- Passes a servo's motion to the gate that meters granules from a drone's hopper; 200 a year.
- Datum: the top face of the servo's disc horn, 20 in diameter. It has two M3 threads on a 14 circle, and a central boss 5.94 across and 3 high.
- Mating gear: stainless, 54 teeth, module 0.8, 20°, at 36 centre distance. Its teeth run from 1 below the datum to 5 above.
- The gate turns 90° and needs 3 N m, 5 N m at most. The servo has 180° of travel and stalls at 3.5 N m.
- A stroke takes about a second; greased and closed in.

The centre distance leaves 36 teeth for this gear. The ratio of 1.5 raises the servo's 3.5 N m to 5.2 N m at the gate, and a 90° stroke takes 135° of its travel.

Tooth force is 3 / 0.0216 = 139 N in normal work and 231 N at the peak. On a face 5 wide the peak bends a tooth by about 150 MPa. It is rare, and brass carries it. Brass also cuts cleanly and doesn't gall against the stainless gear, as stainless on stainless would.

The gear is a plain disc, 30.4 over the tips and 5 thick, so it ends level with its mate. A 6 bore centres it on the horn's boss. Two 3.4 holes take M3 screws into the horn; at a working torque of 2 N m each carries about 143 N. With no hub, blanks can be hobbed in a stack.

CAD program (FreeCAD, mm):

```python
"""Servo gear."""

import math
import FreeCAD as App
import Part
from FreeCAD import Vector

CLEAR = {3: 3.4, 4: 4.5, 5: 5.5, 6: 6.6}
MODULE = 0.8
SERVO_TEETH = 36
BACKLASH = 0.1
FACE = 6
SERVO_FACE = 5
Z = Vector(0, 0, 1)


def sin(degrees):
    return math.sin(math.radians(degrees))


def cos(degrees):
    return math.cos(math.radians(degrees))


def tan(degrees):
    return math.tan(math.radians(degrees))


def circle_of(d, count, start=0):
    return [(d / 2 * cos(start + 360 * k / count), d / 2 * sin(start + 360 * k / count)) for k in range(count)]


def gear(teeth, z):
    """Involute teeth, 20 degrees."""
    pitch = MODULE * teeth / 2
    base, root, tip = pitch * cos(20), pitch - 1.25 * MODULE, pitch + MODULE
    foot = max(base, root)

    def spot(r, k, side):
        roll = math.acos(min(base / r, 1))
        half = (math.pi * MODULE / 2 - BACKLASH) / 2 / pitch + tan(20) - math.radians(20) - math.tan(roll) + roll
        angle = 2 * math.pi * k / teeth + side * half
        return Vector(r * math.cos(angle), r * math.sin(angle), z)

    edges = []
    for k in range(teeth):
        if root < base:
            edges.append(Part.makeLine(spot(root, k, -1), spot(foot, k, -1)))
        edges.append(Part.Arc(*[spot(r, k, -1) for r in (foot, pitch, tip)]).toShape())
        edges.append(Part.makeLine(spot(tip, k, -1), spot(tip, k, 1)))
        edges.append(Part.Arc(*[spot(r, k, 1) for r in (tip, pitch, foot)]).toShape())
        if root < base:
            edges.append(Part.makeLine(spot(foot, k, 1), spot(root, k, 1)))
        edges.append(Part.makeLine(spot(root, k, 1), spot(root, k + 1, -1)))
    return Part.Face(Part.Wire(edges))


HORN_SCREWS = circle_of(14, 2)  # standard disc horn, 20 across, M3 on a 14 circle

wheel = gear(SERVO_TEETH, 0).extrude(Z * SERVO_FACE)
wheel = wheel.cut(Part.makeCylinder(3, SERVO_FACE))
for x, y in HORN_SCREWS:
    wheel = wheel.cut(Part.makeCylinder(CLEAR[3] / 2, FACE, Vector(x, y, 0), Z))

result = wheel
Part.show(result)
```
